A pen's cap needs a pocket clip that looks full and rounded, with no sheet edges. Measure from the outer face of its fixed end, along the cap.

- It is clamped between an end piece (12.2 mm head, 10.35 mm spigot) and the cap's end face at 1 mm, which is 13 mm across.
- The end piece has a notch to stop rotation: 2 mm wide, 1.1 mm long outward from zero, floor 5.25 mm from the axis.
- The cap's radius grows from 6.5 mm at 1 mm to 7.2 mm near 37 mm. Its wood ends at 47 mm; the clip must stay on it.
- Lifting the free end 1 mm takes 2 to 6 N. A 10 N lift leaves no set.
- Cloth must slide under easily.
- Sweat and washing; 200 a year.

A full, crowned arm cannot be bent from strip, so it is investment cast in 420 stainless. An arm this long needs about 1.2 mm of thickness to cast well, too stiff here. After hardening, the underside is ground to a leaf of about 0.8 mm.

The pad sits at 39.5 mm. At the leaf's root, at 12 mm, 10 N gives 275 Nmm; with I = 0.17 mm⁴ the crown sees about 720 MPa, against a yield near 1200 MPa. Stiffness is estimated at 3.2 N a mm. The free pad lies 0.5 mm inside the cap's surface, for preload, which makes about 4.8 N at 1 mm; this is to be tested.

The eye is 1 mm thick and 13 mm across. It is cast full, then drilled and reamed to 10.5 mm. A 1.85 mm key behind the neck enters the notch, and a 2 mm radius eases the neck into the arm. On the cap, the nose stands about 2 mm off the wood to let cloth in. Tumbling and chrome finish it.

CAD program (FreeCAD, mm):

```python
"""Clip. The arm runs along x, above the eye's centre; its pad presses on the cap, and the key behind its neck lies in the finial's notch."""

import FreeCAD as App
import Part
from FreeCAD import Vector
from math import cos, pi, sqrt

EDGE = 0.1  # broken edges
CAP_TOP_D = 13
CAP_D = 14.3
NOTCH_W, NOTCH_L, NOTCH_FLOOR = 2, 1.1, 5.25  # under the clip's tail; it takes the eye's key
EYE_D, EYE_T = CAP_TOP_D, 1  # it covers the wood's end grain
EYE_BORE, KEY_PLAY = 10.5, 0.15  # the reamed eye is piloted on the finial's spigot
NECK_W, NECK_TOP, NECK_BASE_W, NECK_BASE, ROOT_R = 2.6, 8.5, 6.6, 5.4, 2
PAD_AT, CROWN_RISE, ARM_SECTIONS = 39.5, 0.1, 25
PAD_PRELOAD = 0.5  # the arm springs about 3 N a mm; it is drawn free, its pad so far into the cap
ARM = [(-1.8, 0.8, 8, 8.5), (-0.5, 2.5, 7.7, 9), (4, 4.6, 8.75, 10.1), (12, 5.4, 9.6, 10.85), (24, 5.5, 9.85, 11.1),
       (32, 5.4, 9.6, 11), (35.5, 5.2, 8.6, 10.75), (PAD_AT, 4.5, CAP_D / 2 - PAD_PRELOAD, 10.1),
       (42.5, 2.5, 7.9, 9.5), (43.5, 0.6, 8.7, 9.1)]
BELLY = [(6, 9.2), (12, 10.05), (27, 10.35), (32, 9.6)]


def rail_at(rail, x):
    """The rail's point at x, found by bisection."""
    low, high = rail.FirstParameter, rail.LastParameter
    for _ in range(40):
        middle = (low + high) / 2
        if rail.value(middle).x < x:
            low = middle
        else:
            high = middle
    return rail.value(high)


def arm_sections():
    """Crowned sections along smooth rails through the arm's rows, closer together at its rounded ends."""
    back = Part.BSplineCurve()
    back.interpolate([Vector(x, width / 2, crown) for x, width, under, crown in ARM])
    belly = Part.BSplineCurve()
    belly.interpolate([Vector(x, 0, under) for x, width, under, crown in ARM])
    root, tip, sections = ARM[0][0], ARM[-1][0], []
    for k in range(ARM_SECTIONS):
        x = root + (tip - root) * (1 - cos(pi * k / (ARM_SECTIONS - 1))) / 2
        top, bottom = rail_at(back, x), rail_at(belly, x)
        side, arches = top.z - 2 * top.y * CROWN_RISE, []
        for y, peak in ((top.y, top.z), (-top.y, bottom.z)):
            pull = side + (peak - side) * 4 / 3
            points = [(x, y, side), (x, y, pull), (x, -y, pull), (x, -y, side)]
            arch = Part.BezierCurve()
            arch.setPoles([Vector(*p) for p in points])
            arches.append(arch.toShape())
        sections.append(Part.Wire(arches))
    return sections


machined = True

foot = EYE_D / 2 + EDGE
clip = Part.makeLoft(arm_sections(), True, False, False, 8)

neck = [(-NECK_BASE_W / 2, NECK_BASE), (NECK_BASE_W / 2, NECK_BASE), (NECK_W / 2, NECK_TOP), (-NECK_W / 2, NECK_TOP)]
neck = Part.makePolygon([Vector(0, y, z) for y, z in neck + neck[:1]])
eye = Part.makeCylinder(EYE_D / 2, EYE_T, Vector(0, 0, 0), Vector(1, 0, 0))
eye = eye.fuse(Part.Face(neck).extrude(Vector(EYE_T, 0, 0)))
if machined:
    eye = eye.cut(Part.makeCylinder(EYE_BORE / 2, EYE_T, Vector(0, 0, 0), Vector(1, 0, 0)))
clip = clip.fuse(eye.removeSplitter())

y = -NECK_W / 2
start = Vector(EYE_T, y, foot)
middle = Vector(EYE_T + ROOT_R * (1 - sqrt(0.5)), y, foot + ROOT_R * sqrt(0.5))
end = Vector(EYE_T + ROOT_R, y, foot + ROOT_R)
root = Part.Wire([
    Part.Arc(start, middle, end).toShape(),
    *Part.makePolygon([end, Vector(EYE_T + ROOT_R, y, foot + ROOT_R + EYE_T / 2), Vector(EYE_T, y, NECK_TOP), start]).Edges,
])
clip = clip.fuse(Part.Face(root).extrude(Vector(0, NECK_W, 0)))

key_l, key_w = NOTCH_L - KEY_PLAY / 2, NOTCH_W - KEY_PLAY
z = NOTCH_FLOOR + KEY_PLAY / 2
start = Vector(key_w / 2 - key_l, -key_w / 2, z)
end = Vector(key_w / 2 - key_l, key_w / 2, z)
key = Part.Wire([
    Part.Arc(start, Vector(-key_l, 0, z), end).toShape(),
    *Part.makePolygon([end, Vector(0, key_w / 2, z), Vector(0, -key_w / 2, z), start]).Edges,
])
clip = clip.fuse(Part.Face(key).extrude(Vector(0, 0, NECK_TOP - EYE_T / 2 - NOTCH_FLOOR)))

if machined:
    outline = [*BELLY, (BELLY[-1][0], foot), (BELLY[0][0], foot), BELLY[0]]
    relief = Part.makePolygon([Vector(x, -EYE_D, z) for x, z in outline])
    clip = clip.cut(Part.Face(relief).extrude(Vector(0, 2 * EYE_D, 0)))

result = clip.removeSplitter()
Part.show(result)
```
